- The rod runs through an outboard motor's tilt tube and carries the steering cylinder on two arms. The motor tilts about it.
- Tilt tube: 16 mm bore, 300 to 330 mm long.
- Arms, measured from the rod's mid length, both sides alike: steel-lined sockets of 15.93 mm bore with their floors at 201 mm. A 12.2 mm hole leads on to a nut face at 216 mm.
- Each end takes a 2.5 mm washer and an M12 locknut 14.4 mm high, tightened to 60 Nm.
- The distance between the arms must not change when the nuts are tightened.
- Bending: an estimated 145 Nm at full lock, reversing.
- A dealer slides it out for service. It is greased each season and lives in salt spray.
- Plan for 2,000 a year.

A 16 mm tube sets the diameter, so the strength has to come from the steel. Ground 5/8 in bar, 15.875 mm, slides in the tube with 0.125 mm to spare and needs no more work along its length. Its section modulus is 393 mm³, so 145 Nm gives 145,000 / 393 = 369 MPa. Annealed stainless steel, at about 200 MPa yield, would stay bent. 17-4PH aged to 860 MPa does not, and it resists salt.

Only the ends are turned. Each steps down to an M12 stud at a square shoulder, and the shoulders stand 402 mm apart. They stop on the socket floors, so the nuts clamp each arm against its own shoulder and cannot draw the arms together. The full diameter reaches to the floor of each socket, so the socket carries the bending and not the thinner stud.

The rod is 474 mm long overall, which leaves about 4 mm of stud beyond each locknut. The ends are chamfered to start the nuts.

CAD program (CadQuery, mm):

```python
"""Support rod."""

import cadquery as cq

ROD_HALF, ROD_SOCKET = 276.5, 17.5  # the steering cylinder's piston rod: half its length, and the depth of its sockets in the arms
BOLT = 12
ARM_X = ROD_HALF - ROD_SOCKET
NOSE_X = -78
INSERT_SEAT = (22, 24)
INSERT_FLOOR = 4
SUPPORT_D, SUPPORT_HALF = 15.875, 237  # 5/8 in, for the engine's tilt tube; its nuts take 60 Nm
SUPPORT_SHOULDER = ARM_X + NOSE_X + INSERT_SEAT[1] - INSERT_FLOOR
SUPPORT_END = [(BOLT - 2.4, SUPPORT_HALF), (BOLT, SUPPORT_HALF - 1.2), (BOLT, SUPPORT_SHOULDER), (SUPPORT_D - 0.2, SUPPORT_SHOULDER), (SUPPORT_D, SUPPORT_SHOULDER - 0.3)]


def turned(*profile):
    """A body of revolution about z, from (diameter, z) points."""
    return (
        cq.Workplane("XZ")
        .polyline([(d / 2, z) for d, z in profile])
        .close()
        .revolve(360, (0, 0, 0), (0, 1, 0))
    )


result = turned((0, SUPPORT_HALF), *SUPPORT_END, *[(d, -z) for d, z in reversed(SUPPORT_END)], (0, -SUPPORT_HALF))
```
